- Carries two rubber blades and leads the water between them to a suction port. Staff slide it in and out of a floor robot sideways.
- Datum: floor, slot centre line, and the end face on the handle side.
- Slot above: 26.6 mm wide from 45 to 52 mm high, over lips 20.6 mm apart from 42 to 45 mm. It is closed 334 mm from the end face.
- Port in the slot's roof: 15 mm bore, 101 mm from the end face. A foam ring, 21 x 14 x 2 mm, must seal it.
- Blades: 2 mm thick, 24 mm high, one ahead and one behind, with ten M3 screws each at 16 mm height. The first is 22.75 mm from the end, the pitch 32 mm.
- Handle plate: two M3 screws, 9 mm each side of centre, 47.8 mm high.
- Two foam plugs, 4 mm thick, shut the channel down to the floor, so that air enters by notches in the front blade. They begin 0 and 325.5 mm from the end face.
- 15 kPa suction; up to 40 N down and as much drag. Dirty water and cleaner.
- 1,200 a year.

Slot, channel and blade faces all run the full length, so one extruded section of 6063-T6 provides them. It is sawn to 333.5 mm and anodised against the cleaner.

The head is 26 mm wide and 6.6 mm high, with 0.3 mm of play each side and 0.4 mm above. Below it a 20 mm body encloses a channel open to the floor. Walls are 2.5 mm, thickened to 4 mm low down, where the blade screws are tapped.

A 1 mm groove along the top centres the foam ring. It is open lengthwise, so the ring is glued in against the drag of sliding. The slot's roof squeezes it from 2 to 1.4 mm over the 14 mm port.

Staff can't see the slot, so the leading end tapers. The head narrows 4.6 mm a side over 8 mm, its top falls 2 mm over 10 mm, and its underside rises 3.5 mm over 14 mm. These cuts, the port and the threads are the only machining.

CAD program (build123d, mm):

```python
"""Squeegee body. The floor is z = 0 and the slot's centre line y = 0; the end face on the handle side lies at x = -169."""

import math
from build123d import *

RIGHT = (-1, 0, 0)
BOTH = (-1, 1)
CUT = Mode.SUBTRACT
GAP = 0.5
DECK_X = 165
PLATE_T = 4
END_PORTS = ((-9, 47.8), (9, 47.8))
BLADE_SCREWS = 10
BLADE_PITCH = 32
BLADE_SCREW_Z = 16
NOSE_SIDE, NOSE_TOP, NOSE_UNDER = (8, 30), (10, 2), (14, 3.5)  # lead-in of the squeegee: length and angle, length and drop, length and rise
SQUEEGEE_X, SQUEEGEE_W = (-DECK_X - PLATE_T, DECK_X - GAP), 20
RISER_X = -68


def level(z):
    return Plane.XY.offset(z)


def across(y):
    """Sketch plane with x to the right and z up; positive depths run to the front."""
    return Plane.XZ.offset(-y)


def side(x):
    """Sketch plane with y to the right and z up; positive depths run along +x."""
    return Plane.YZ.offset(x)


def poly(*points):
    """A closed outline; a third number rounds that corner."""
    if sum(a[0] * b[1] - a[1] * b[0] for a, b in zip(points, points[1:] + points[:1])) < 0:
        points = points[::-1]
    corners = []
    for i, p in enumerate(points):
        a, b, c = (Vector(q[0], q[1]) for q in (points[i - 1], p, points[(i + 1) % len(points)]))
        if len(p) > 2 and p[2]:
            u, w = (a - b).normalized(), (c - b).normalized()
            half = math.radians(u.get_angle(w)) / 2
            run = p[2] / math.tan(half)
            corners.append((b + u * run, b + (u + w).normalized() * (p[2] / math.sin(half) - p[2]), b + w * run))
        else:
            corners.append((b,))
    edges = []
    for here, following in zip(corners, corners[1:] + corners[:1]):
        if len(here) == 3:
            edges.append(Edge.make_three_point_arc(*here))
        if (following[0] - here[-1]).length > 1e-6:
            edges.append(Edge.make_line(here[-1], following[0]))
    return Face(Wire(edges))


def disc(d, u=0, v=0):
    return Face(Wire.make_circle(d / 2, Plane((u, v, 0))))


def row(count, pitch, middle=0):
    return [middle + (k - (count - 1) / 2) * pitch for k in range(count)]


def prism(sketch, plane, depth, draft=0, mode=Mode.ADD):
    """Extrudes one or several outlines from a plane; with draft they narrow as they go."""
    faces = sketch if isinstance(sketch, list) else [sketch]
    if not draft:
        return extrude([plane.location * f for f in faces], amount=depth, dir=plane.z_dir, mode=mode)
    solids = [Solid.extrude_taper(f, (0, 0, abs(depth)), draft) for f in faces]
    return add([plane.location * (s if depth > 0 else s.mirror(Plane.XY)) for s in solids], mode=mode)


def holes(spots, d, plane, depth, draft=0):
    prism([disc(d, *p) for p in spots], plane, depth, draft, CUT)


def turned(profile, place=Location(), mode=Mode.ADD):
    """Revolves a half section (radius, height) about z."""
    add(place * Solid.revolve(Plane.XZ.location * poly(*profile), 360, Axis.Z), mode=mode)


BLADE_HOLES = row(BLADE_SCREWS, BLADE_PITCH, sum(SQUEEGEE_X) / 2)


def blind_tap(spots, d, pitch, plane, depth):
    """Tapped holes into the plane's back, drilled three pitches deeper than the thread."""
    r, core, end = d / 2, (d - pitch) / 2, depth + 3 * pitch
    for u, v in spots:
        turned([(0, 0), (r, 0), (r, -depth), (core, -depth), (core, -end), (0, -end - 0.6 * core)], plane.location * Location((u, v, 0)), CUT)


HEAD_W = 26
HEAD_Z = (45, 51.6)
CHANNEL = [(5, 47.5, 1.5), (5, 43, 1), (SQUEEGEE_W / 2 - 2.5, 40, 2), (SQUEEGEE_W / 2 - 2.5, 22, 1), (SQUEEGEE_W / 2 - 4, 20.5, 1), (SQUEEGEE_W / 2 - 4, 8, 0.5)]  # half of it


def symmetric(half):
    return poly(*half, *[(-p[0], *p[1:]) for p in half[::-1]])


def squeegee_section():
    w, h, (z0, z1) = SQUEEGEE_W / 2, HEAD_W / 2, HEAD_Z
    return symmetric([*CHANNEL, (w, CHANNEL[-1][1], 0.5), (w, z0), (h, z0, 0.5), (h, z1, 0.5), (11, z1), (11, z1 - 1)])


(x0, x1), (z0, z1), w, h = SQUEEGEE_X, HEAD_Z, SQUEEGEE_W / 2, HEAD_W / 2
with BuildPart() as body:
    prism(squeegee_section(), side(x0), x1 - x0)
    # the nose tapers on all sides, so that it finds the slot
    prism(poly((x1 - NOSE_TOP[0], z1), (x1, z1), (x1, z1 - NOSE_TOP[1])), across(h), 2 * h, mode=CUT)
    for s in BOTH:
        prism(poly((x1 - NOSE_SIDE[0], s * h), (x1, s * h), (x1, s * (h - NOSE_SIDE[0] * math.tan(math.radians(NOSE_SIDE[1]))))), level(0), z1, mode=CUT)
        prism(poly((x1 - NOSE_UNDER[0], z0), (x1, z0), (x1, z0 + NOSE_UNDER[1])), across(s * w), -s * w, mode=CUT)
    holes([(RISER_X, 0)], 14, level(HEAD_Z[1]), -14)
    holes([(x, BLADE_SCREW_Z) for x in BLADE_HOLES], 3, across(SQUEEGEE_W), 2 * SQUEEGEE_W)
    for y, z in END_PORTS:
        blind_tap([(0, 0)], 3, 0.5, Plane((x0, y, z), z_dir=RIGHT), 9.5)

result = body.part
```
